This shaft carries and drives one wheel of a warehouse robot: 50 N m of torque, 420 N of weight that can double on a sill, and 200 N sideways at the tyre, 240 mm from the axis. Measured outward from the inner face of the inner bearing, it passes through that bearing (25 × 52 × 15 mm), a gear from 20 to 36 mm with a 28 mm bore and an 8 mm keyway, a 2 mm ring, an equal bearing from 38 to 53 mm, and a lip seal for 25 mm from 54.5 to 61.5 mm that keeps the grease in, while the weight acts at 55 mm. The wheel's hub has a 1 in 10 taper bore, 24.65 mm at 64 mm and 23.25 at its end face at 78 mm, with a 5 mm keyway, and a cap is held by a central M5 screw against the shaft's end at 86.5 mm; 100 shafts a year.

The side force governs: 200 × 0.24 = 48 N m, plus 8 from the doubled weight 9.5 mm outside the outer bearing's middle. On 25 mm at the bearing that is about 36 MPa, and about 41 where the hub's keyway weakens the taper; the torque adds up to 18 MPa of shear. 42CrMo4 leaves ample room for fatigue and can be hardened locally under the seal's lip.

The shaft is turned, then ground on its seats and taper. A 32 mm collar between inner bearing and gear locates both. Outward from the gear's seat, 28.03 mm for a press fit, the shaft steps down, so gear, ring, outer bearing and hub go on from that end.

The taper carries the torque by friction, for which a nut pull of about 6 kN is enough; the key is a safeguard. The taper ends 2.5 mm inside the hub's face, followed by a 13.6 mm relief and an M16 × 1.5 thread. The nut therefore always bears on the hub and never on the taper's end. An M5 thread in the end takes the cap's screw.

CAD program (build123d, mm):

```python
"""Output shaft. z runs outward from the gearbox's mounting face; the inner face of the inner bearing lies at z = 4."""

import math
from typing import NamedTuple
from build123d import *

class Holes(NamedTuple):
    """Like holes that go into a face. kind: drill, tap, ream or flat. bore: a counterbore's diameter and depth. sink: a countersink's diameter."""
    face: Plane
    spots: list
    d: float
    depth: float
    kind: str = "drill"
    through: bool = False
    bore: tuple = ()
    sink: float = 0


def above(z):
    return Plane.XY.offset(z)


def taper_d(z):
    """The diameter of the hub's taper at level z."""
    return B6205[0] + K6 - TAPER * (z - TAPER_START)


PITCH = {2.5: 0.45, 3: 0.5, 4: 0.7, 5: 0.8, 6: 1, 8: 1.25}
DRILL_ANGLE = 118
B6205 = (25, 52, 15)
K6 = 0.01
PRESS = 0.03
HELIX = 20


class Gear(NamedTuple):
    """Normal module, teeth, helix (+ is right-handed), and the levels of its faces over the gearbox's mounting face."""
    module: float
    teeth: int
    helix: float
    z0: float
    z1: float

    @property
    def r(self):
        return self.module * self.teeth / math.cos(math.radians(self.helix)) / 2

    @property
    def tip(self):
        return 2 * (self.r + self.module)

    @property
    def lead(self):
        return 2 * math.pi * self.r / math.tan(math.radians(self.helix))


GEAR_2 = Gear(1.25, 90, HELIX, 24, 40)
INNER_SEAT = 4
GEAR_2_BORE = 28
SHAFT_END = 90.5
TAPER, TAPER_START, TAPER_END = 1 / 10, 64.4, 79.5  # ground; the hub lies as its nut has drawn it up
NUT_THREAD = 16
THREAD_RELIEF = (13.6, 2.5)
COLLAR_Z = INNER_SEAT + B6205[2]
OUTPUT_SHAFT = [(25 + K6, INNER_SEAT, 0.5), (25 + K6, COLLAR_Z), (32, COLLAR_Z), (32, GEAR_2.z0), (GEAR_2_BORE + PRESS, GEAR_2.z0), (GEAR_2_BORE + PRESS, GEAR_2.z1, 0.5), (25 + K6, GEAR_2.z1),
                (25 + K6, TAPER_START), (taper_d(TAPER_END), TAPER_END), (THREAD_RELIEF[0], TAPER_END), (THREAD_RELIEF[0], TAPER_END + THREAD_RELIEF[1]),
                (NUT_THREAD, TAPER_END + THREAD_RELIEF[1]), (NUT_THREAD, SHAFT_END, 1.1)]
SHAFT_TAP = Holes(above(SHAFT_END), [(0, 0)], 5, 11.5, "tap")


class Key(NamedTuple):
    """A DIN 6885 key on +x: its sizes, the level of its middle, and the radii of the seat's floor and of the keyway's roof."""
    width: float
    height: float
    length: float
    z: float
    floor: float
    roof: float


KEY_2 = Key(8, 7, 14, 32, 10, 17.3)
HUB_KEY = Key(5, 5, 12, 73, 9, 14.3)


def hole_depths(holes):
    """How deep the finished size goes, and the diameter and depth of the drill before it."""
    if holes.kind == "tap":
        depth = holes.depth + 2.5 * PITCH[holes.d] * holes.through
        return depth, round(holes.d - PITCH[holes.d] + 0.01, 1), depth + 1.75 * PITCH[holes.d]
    depth = holes.depth + holes.through
    return (depth, round(holes.d - 0.2, 1), depth + 0.52) if holes.kind == "ream" else (depth, holes.d, depth)


def drill(*groups):
    """Cuts the holes from the piece that is being built. Threads are plain, at their major diameter."""
    for holes in groups:
        depth, pilot, pilot_depth = hole_depths(holes)
        r, point = holes.d / 2, 0 if holes.kind == "flat" else pilot / 2 / math.tan(math.radians(DRILL_ANGLE / 2))
        mouth = [(r, 0)]
        if holes.bore:
            mouth = [(holes.bore[0] / 2, 0), (holes.bore[0] / 2, -holes.bore[1]), (r, -holes.bore[1])]
        if holes.sink:
            mouth = [(holes.sink / 2, 0), (r, r - holes.sink / 2)]
        section = dict.fromkeys([(0, 0), *mouth, (r, -depth), (pilot / 2, -depth), (pilot / 2, -pilot_depth), (0, -pilot_depth - point)])
        cutter = Solid.revolve(Face(Wire.make_polygon([(x, 0, z) for x, z in section])), 360, Axis.Z)
        add([cutter.moved(holes.face.location * Pos(*spot)) for spot in holes.spots], mode=Mode.SUBTRACT)


def chamfered(outline, inside=False):
    """A turned outline as (diameter, z), with its chamfers worked out."""
    points = []
    for k, (d, z, *size) in enumerate(outline):
        if not size:
            points.append((d, z))
            continue
        end_face = (d + (9 if inside else -9), z)
        for far_d, far_z, *_ in (outline[k - 1] if k else end_face, outline[k + 1] if k + 1 < len(outline) else end_face):
            share = size[0] / math.hypot((far_d - d) / 2, far_z - z)
            points.append((d + (far_d - d) * share, z + (far_z - z) * share))
    return points


def half_section(outside, inside=None):
    """The sketch that a turned piece is revolved from."""
    bore = chamfered(inside, True) if inside else [(0, outside[0][1]), (0, outside[-1][1])]
    with BuildSketch(Plane.XZ) as section:
        Polygon(*[(d / 2, z) for d, z in chamfered(outside) + bore[::-1]], align=None)
    return section.sketch


def key_outline(key):
    with BuildSketch(Plane.YZ.offset(key.floor)) as outline:
        with Locations((0, key.z)):
            SlotOverall(key.length, key.width, rotation=90)
    return outline.sketch


with BuildPart() as part:
    revolve(half_section(OUTPUT_SHAFT), Axis.Z)
    for key in (KEY_2, HUB_KEY):
        extrude(key_outline(key), key.height, mode=Mode.SUBTRACT)
    drill(SHAFT_TAP)

result = part.part
```
